A toy tank's turret needs a shell over its spring gun, and a child may lean on it with 100 N. Coordinates are (forward,left,up) in mm from the floor under the tank's middle wheel: the turret's floor screws to it from below at (−2,±72,248) and (−128,0,240), and the gun's 6 mm trunnions at (70,±43,222) must be kept down while the gun, with a 91 mm wide shield, swings 0 to 35 degrees and stops against the shell. It holds the top of a cocking lever's 6 mm pin at (71,60,206), whose 5 mm rod sweeps 20 degrees through the right wall at z 183.5, and a 3 mm trigger crank along x 11 to 43 at (y,z) −51,252, whose arm leaves that wall at x 11, z 216. Shells of 20 x 58 mm drop in above x 1 to 62, and a 59.6 mm cupola turns on a screw at (−33,0,275); 100,000 yearly.

I mould the shell in high-impact polystyrene, about 1.6 mm thick where it is plain. Its outer walls lean inward to the roof, which suits a turret and lets the core draw downward.

The core follows the plates and the rims round both roofs from inside, so that the wall is about 1.6 mm there too. Left solid, it would be about 3.1 mm under the double plates and 3.6 mm in the rims. Such places sink, and they hold up the cooling, whose time grows with the square of the thickness: five times as long at 3.6 mm as at 1.6 mm. For the same reason the trough reaches back to the cupola's ring, as solid corners between the two would be about 6 mm thick. The rivets, the bosses, the ribs for the trunnions and the crank, the aerial's socket, the trough's walls and the raised flat round the cupola's ring (2.3 mm) stay thicker than 1.6 mm, and cool last.

The gun's opening and the cocking rod's slot are notches open to the lower edge, so the same core forms them and the shell can be lowered over gun and rod. It starts about 15 mm back and moves forward on its way down, because the gun's shield is wider than the opening. Only the trigger's slot needs a slide. The opening's edges stop the gun.

Three bosses carry the lean from the roof straight down to the floor's screws. Two ribs reach down to just above the trunnions and keep them in their cradles. A socket under the roof takes the lever's pin, and grooved ribs take the trigger's crank.

The loading trough has a mouth of 63 x 25 mm, measured along its middle, and narrows downward. Two walls lead the shell on to the breech at z 243. A raised ring with a 60.5 mm opening surrounds the cupola, and a 6 mm post in it takes the screw. Raised plates and rivets are for looks.

CAD program (CadQuery, mm):

```python
"""Turret shell. Turret and bustle with their plates, the cupola's ring, the loading trough and the aerial's socket."""

import math
import cadquery as cq

WALL = 1.6
DRAFT = 1
FINE_DRAFT = 0.6  # deep walls, ribs and hubs
PIN_DRAFT = 0.55  # long bores
PILOT = 2.3  # for ISO 7049 ST2.9 tapping screws
BOSS_D = 6
LONG_SCREW = 9.5
O_RING_GAP = 1.65
PLAY = 0.3
LEAD_IN = 0.4
TURRET_Z0 = 177
TURRET_Z1 = 264
TURRET_FOOT = [(103, 63, 6), (33, 105, 12), (-99, 83, 18), (-117, 29, 90)]
TURRET_ROOF = [(66, 56, 6), (21, 83, 12), (-84, 65.5, 14), (-98, 23.5, 60)]
BUSTLE_Z = 255
BUSTLE_FOOT = [(-82, 84.4, 4), (-202, 48.4, 10), (-212, 18.4, 40)]
BUSTLE_ROOF = [(-82, 55.4, 4), (-168, 29.6, 8), (-174, 11.6, 24)]
TURRET_EDGE = [(-240, 203), (-106, 185), (-105, TURRET_Z0), (130, TURRET_Z0)]
ROOF_Z, ROOF_BAND, TURRET_RIVET_D = 262, 9, 5.6
ROD_SLOT_X0, ROD_SLOT_X1, ROD_SLOT_Z = -61, 87, 187
PORT_Y, PORT_Z = 40.6, 256.8  # the gun's opening
CUPOLA_X, CUPOLA_R, CUPOLA_RIM_Z, DISC_Z = -33, 32, 277, 275
TROUGH_X0, TROUGH_X1, TROUGH_Y, TROUGH_Z, CHUTE_Z = 1, 62, 12.5, 274, 243
AERIAL_X, AERIAL_Z = -156, 274
TURRET_SCREWS = [(-2, 72, 248), (-2, -72, 248), (-128, 0, 240)]
TRUNNION_X = 70
TRUNNION_Z = 222
SLEEVE_Y = 40
TRUNNION_D, CRADLE_T = 6, 2.6
CRADLE_Y = SLEEVE_Y + O_RING_GAP
ROD_X = 71
LEVER_PIVOT = (ROD_X, 60)
LEVER_PIN_D = 6
LEVER_SHOULDER_Z = 206
TRIGGER_X0 = 11
TRIGGER_X1 = 43
TRIGGER_Y = -51
TRIGGER_Z = 252
TRIGGER_D = 3
PADDLE_Z = 216
TRIGGER_BEND_R = 6
TRIGGER_SCREW = ((TRIGGER_X0 + TRIGGER_X1) / 2, TRIGGER_Y - 4.8, TRIGGER_Z - TRIGGER_D / 2 - 0.2)
WHIP_D = 4


def outline(points, inset=0):
    """A closed outline; a third number rounds that corner."""
    if sum(a[0] * b[1] - a[1] * b[0] for a, b in zip(points, [*points[1:], points[0]])) < 0:
        points = points[::-1]
    face = cq.Face.makeFromWires(cq.Wire.makePolygon([cq.Vector(p[0], p[1], 0) for p in points], close=True))
    for x, y, radius in (p for p in points if len(p) == 3):
        corner = min(face.Vertices(), key=lambda v: (v.Center() - cq.Vector(x, y, 0)).Length)
        face = face.fillet2D(radius, [corner])
    wire = face.outerWire()
    return wire.offset2D(-inset, "intersection")[0] if inset else wire


def both_sides(half):
    """An outline from its left half."""
    return [*half, *[(x, -y, *rest) for x, y, *rest in reversed(half)]]


def under(line, to=-60):
    """All that lies between a line and the level `to`."""
    return outline([*line, (line[-1][0], to), (line[0][0], to)])


def group(parts):
    """Several parts on one stack, to be joined or cut away together."""
    return cq.Workplane().newObject([shape for part in parts for shape in part.vals()])


def raised(wire, start, end, draft=0, plane="XY"):
    """An outline extruded from one level to another, narrowing on its way by the draft."""
    return (cq.Workplane(plane).workplane(offset=start)
            .placeSketch(cq.Sketch().face(wire))
            .extrude(end - start, taper=draft))


def across(wire, y0, y1, draft=0):
    """A side view (x, z) extruded along y."""
    return raised(wire, -y0, -y1, draft, "XZ")


def lengthwise(wire, x0, x1, draft=0):
    """An end view (y, z) extruded along x."""
    return raised(wire, x0, x1, draft, "YZ")


def oblong(x0, x1, y0, y1, radius=0):
    return outline([(x, y, radius)[:3 if radius else 2] for x, y in ((x0, y0), (x1, y0), (x1, y1), (x0, y1))])


def pad(x0, x1, y0, y1, z0, z1, draft=0):
    return raised(oblong(x0, x1, y0, y1), z0, z1, draft)


def turned(points):
    """A section (radius, z) revolved about z."""
    return cq.Workplane("XZ").polyline(points).close().revolve(360, (0, 0), (0, 1))


def post(d, root, tip, draft=0, at=(0, 0)):
    """A round post along z, d across at its tip and thicker toward its root."""
    grown = abs(tip - root) * math.tan(math.radians(draft))
    return turned([(0, root), (d / 2 + grown, root), (d / 2, tip), (0, tip)]).translate((at[0], at[1], 0))


def hole(d, mouth, bottom, at=(0, 0), draft=0):
    """A hole along z, d across at its bottom, with a lead-in at its mouth."""
    way, r = math.copysign(LEAD_IN, bottom - mouth), d / 2 + abs(bottom - mouth) * math.tan(math.radians(draft))
    return turned([(0, mouth), (r + LEAD_IN, mouth), (r, mouth + way), (d / 2, bottom), (0, bottom)]).translate((at[0], at[1], 0))


def arch(half, foot, centre, middle=0, draft=2):
    """A round-topped outline whose legs spread for draft."""
    lean = math.radians(draft)
    x, y = half * math.cos(lean), centre + half * math.sin(lean)
    spread = x + (y - foot) * math.tan(lean)
    return (cq.Workplane()
            .moveTo(middle - x, y)
            .threePointArc((middle, centre + half), (middle + x, y))
            .lineTo(middle + spread, foot)
            .lineTo(middle - spread, foot)
            .close().val())


def rivet(d):
    """A moulded rivet's head, set a little into the face z = 0."""
    return (cq.Workplane("XZ")
            .moveTo(0, 0.36 * d)
            .radiusArc((0.51 * d, -0.3), 0.53 * d)
            .lineTo(0, -0.3)
            .close()
            .revolve(360, (0, 0), (0, 1)))


def rivets(d, places):
    head = rivet(d)
    return group([head.translate(place) for place in places])


def turret_level(foot, roof, top, z):
    """The half outline of the turret or its bustle at height z."""
    f = (z - TURRET_Z0) / (top - TURRET_Z0)
    return [tuple(u + f * (v - u) for u, v in zip(a, b)) for a, b in zip(foot, roof)]


def turret_body(less, bustle=False):
    foot, roof, top = (BUSTLE_FOOT, BUSTLE_ROOF, BUSTLE_Z) if bustle else (TURRET_FOOT, TURRET_ROOF, TURRET_Z1)
    sections = [outline(both_sides(turret_level(foot, roof, top, z)), less).moved(cq.Location(cq.Vector(0, 0, z)))
                for z in (TURRET_Z0, top if less <= 0 else top - min(less, WALL))]
    return cq.Workplane(obj=cq.Solid.makeLoft(sections, True))


def turret_room():
    """Reaches up into the rims round both roofs, and stops lower under their sunk middles."""
    return [turret_body(WALL + 0.15, bustle).cut(
                raised(outline(both_sides([p[:2] for p in roof]), ROOF_BAND - WALL), top - (TURRET_Z1 - ROOF_Z) - WALL, top))
            for bustle, roof, top in ((False, TURRET_ROOF, TURRET_Z1), (True, BUSTLE_ROOF, BUSTLE_Z))]


def turret_notches():
    """Below the shell's lower edge, the cocking rod's slot and the gun's opening."""
    return [across(under(TURRET_EDGE, 120), -160, 160),
            across(outline([(ROD_SLOT_X0 - 1, 170), (ROD_SLOT_X1 + 1, 170), (ROD_SLOT_X1, ROD_SLOT_Z), (ROD_SLOT_X0, ROD_SLOT_Z)]), -160, -66),
            lengthwise(outline([(-PORT_Y - 4.8, 170), (PORT_Y + 4.8, 170), (PORT_Y, PORT_Z), (-PORT_Y, PORT_Z)]), 64, 160)]


def trigger_slot():
    return across(oblong(TRIGGER_X0 - 4, TRIGGER_X0 + 4, 201, PADDLE_Z + TRIGGER_D / 2, 2), -160, -84)


def trough():
    """Reaches back to the cupola's ring, so that no thick corners stand between them."""
    return (pad(TROUGH_X0 - 6, TROUGH_X1, -TROUGH_Y, TROUGH_Y, TROUGH_Z + 1, CHUTE_Z, 3)
            .cut(post(2 * CUPOLA_R, CHUTE_Z - 1, CUPOLA_RIM_Z, DRAFT, (CUPOLA_X, 0))))


def armour_plates(less=0):
    """Two layers of plates on the sides, the cheeks and the bustle, or with `less` the hollows under them."""
    foot = TURRET_Z0 - 2 * less  # the hollows stay open at the bottom
    sides = [[(-80, foot), (22, foot), (-28, 257)], [(-71, foot), (13, foot), (-28, 243)]]
    cheeks = [([(27, 76), (44, 103), (99, 70), (57, 60)], 254), ([(46, 84), (54, 97), (95, 74), (73, 67)], 204)]
    rears = [[(-186, foot), (-90, foot), (-90, 242), (-159, 240)], [(-167, foot), (-90, foot), (-90, 211), (-153, 219)]]
    plates = []
    for proud, side, (cheek, top), rear in zip((0.8, 1.5), sides, cheeks, rears):
        layer = across(outline(side, less), -120, 120).union(group(
            [raised(outline([(x, s * y) for x, y in cheek], less), foot, top - less, FINE_DRAFT if less else 0) for s in (1, -1)]))
        rear_layer = across(outline(rear, less), -120, 120)
        plates += [layer.intersect(turret_body(less - proud)), rear_layer.intersect(turret_body(less - proud, True))]
    return plates


def aerial_bore():
    """The socket for a whip aerial, and the hollow below it."""
    return [post(WHIP_D, AERIAL_Z + 1, AERIAL_Z - 11, at=(AERIAL_X, 0)), post(6, BUSTLE_Z - 6, AERIAL_Z - 12.5, 5, (AERIAL_X, 0))]


ceiling, step, masses, heads = ROOF_Z - WALL, TURRET_Z1 - ROOF_Z, [], []
for bustle, roof, top, count in ((False, TURRET_ROOF, TURRET_Z1, 22), (True, BUSTLE_ROOF, BUSTLE_Z, 16)):
    masses.append(
        turret_body(0, bustle)
        .edges(">Z").fillet(2)  # leaves 1.5 mm over the core's corner
        .cut(raised(outline(both_sides([p[:2] for p in roof]), ROOF_BAND), top - step, top)))
    band = outline(both_sides(roof), 5.4)
    # the rivets are spaced from the middle of the rear edge
    rear = min((k / 200 for k in range(200)), key=lambda t: (band.positionAt(t) - cq.Vector(-300, 0, 0)).Length)
    start = rear - band.positionAt(rear).y * band.tangentAt(rear).y / band.Length()
    spots = [band.positionAt((start + (k + 0.5) / count) % 1) for k in range(count)]
    heads += [(p.x, p.y, top) for p in spots if (p.x < -98 if bustle else p.x < 0 or abs(p.y) > TROUGH_Y + 5)]
heads += [(CUPOLA_X + (CUPOLA_R + 5) * math.cos(a), (CUPOLA_R + 5) * math.sin(a), ROOF_Z + 0.7)
          for a in (math.radians(45 + 27 * k) for k in range(11))]

inner = (
    cq.Workplane()
    .union(group([post(BOSS_D + 0.5, TURRET_Z1 - 1 if x > -100 else BUSTLE_Z - step - 1, z, FINE_DRAFT, (x, y)).intersect(masses[x < -100])
                  for x, y, z in TURRET_SCREWS]))  # the front two reach up into the hollow rim
    .union(pad(TROUGH_X0 + 4, 46, -TROUGH_Y - 1, TROUGH_Y + 1, ceiling + 1, CHUTE_Z, 3))  # two walls lead a shell down to the breech
    .union(post(LEVER_PIN_D + 3.2, ceiling, LEVER_SHOULDER_Z + PLAY, FINE_DRAFT, LEVER_PIVOT)
           .intersect(turret_body(0.5))
           .cut(hole(LEVER_PIN_D - 0.7, LEVER_SHOULDER_Z + PLAY, ceiling, LEVER_PIVOT, PIN_DRAFT)))  # the cocking lever's upper bearing
    .union(post(BOSS_D, ceiling + 1, TRIGGER_SCREW[2], FINE_DRAFT, TRIGGER_SCREW[:2]))
    .union(group([pad(x - 1, x + 1, TRIGGER_Y - 4, TRIGGER_Y + 4, ceiling + 1, TRIGGER_Z - 3, FINE_DRAFT)
                  for x in (TRIGGER_X0 + TRIGGER_BEND_R + 1.2, TRIGGER_X1 - TRIGGER_BEND_R - 1.2)]))
    .cut(lengthwise(arch(TRIGGER_D / 2 + 0.1, 240, TRIGGER_Z, TRIGGER_Y), TRIGGER_X0, TRIGGER_X1))
    .union(group([pad(x - 0.7, x + 0.7, y - 4, y + 4, ceiling + 1, TRIGGER_Z - low, FINE_DRAFT)
                  for x, y, low in ((TRIGGER_X0 - 2.4, TRIGGER_Y - 5, 8), (TRIGGER_X1 + 2.4, TRIGGER_Y + 8, 2))]))  # end stops
)
for s in (1, -1):  # these keep the trunnions down in their cradles
    inner = inner.union(
        pad(TRUNNION_X - 8, TRUNNION_X + 4, *sorted((s * (CRADLE_Y + 0.2), s * (CRADLE_Y + CRADLE_T))), TURRET_Z1 - 1,
            TRUNNION_Z + TRUNNION_D / 2 + PLAY, FINE_DRAFT).intersect(turret_body(0.5)))

shell = (
    cq.Workplane()
    .union(group([*masses, *armour_plates()]))
    .union(group([
        post(2 * CUPOLA_R + 20, ROOF_Z - 1, ROOF_Z + 0.7, at=(CUPOLA_X, 0)),
        post(2 * CUPOLA_R, ROOF_Z - 1, CUPOLA_RIM_Z, DRAFT, (CUPOLA_X, 0)),
        pad(CUPOLA_X + 20, TROUGH_X1 + 2.2, -TROUGH_Y - 2.2, TROUGH_Y + 2.2, ROOF_Z - 1, TROUGH_Z, DRAFT),
        turned([(0, BUSTLE_Z - step - 1),
                *[(6.6 - k * 0.45 - dip, BUSTLE_Z - step + 3.5 * k + rise) for k in range(6) for dip, rise in ((0, 0), (0.15, 3.2))],
                (4, AERIAL_Z), (0, AERIAL_Z)]).translate((AERIAL_X, 0, 0))]))
    .cut(group([
        *turret_room(), *armour_plates(WALL + 0.15), *turret_notches(), trigger_slot(),
        post(2 * (CUPOLA_R - WALL) - 0.3, CUPOLA_RIM_Z, ROOF_Z, DRAFT, (CUPOLA_X, 0)),
        *aerial_bore()]))
    .union(group([inner, post(BOSS_D, ROOF_Z - 1, DISC_Z, FINE_DRAFT, (CUPOLA_X, 0))]))
    .cut(group([
        trough(), *[hole(PILOT, z, z + 11, (x, y)) for x, y, z in TURRET_SCREWS],
        hole(PILOT, TRIGGER_SCREW[2], TRIGGER_SCREW[2] + LONG_SCREW, TRIGGER_SCREW[:2]),
        hole(PILOT, DISC_Z, ROOF_Z, (CUPOLA_X, 0)),
        pad(14, 17, -20, 20, TROUGH_Z - 2.5, TROUGH_Z + 1),
        across(outline([(TROUGH_X1 - 3, TROUGH_Z + 1), (TROUGH_X1 + 5, TROUGH_Z - 6), (TROUGH_X1 + 5, TROUGH_Z + 1)]), -20, 20)]))
    .union(rivets(TURRET_RIVET_D, heads))
)

result = shell
```
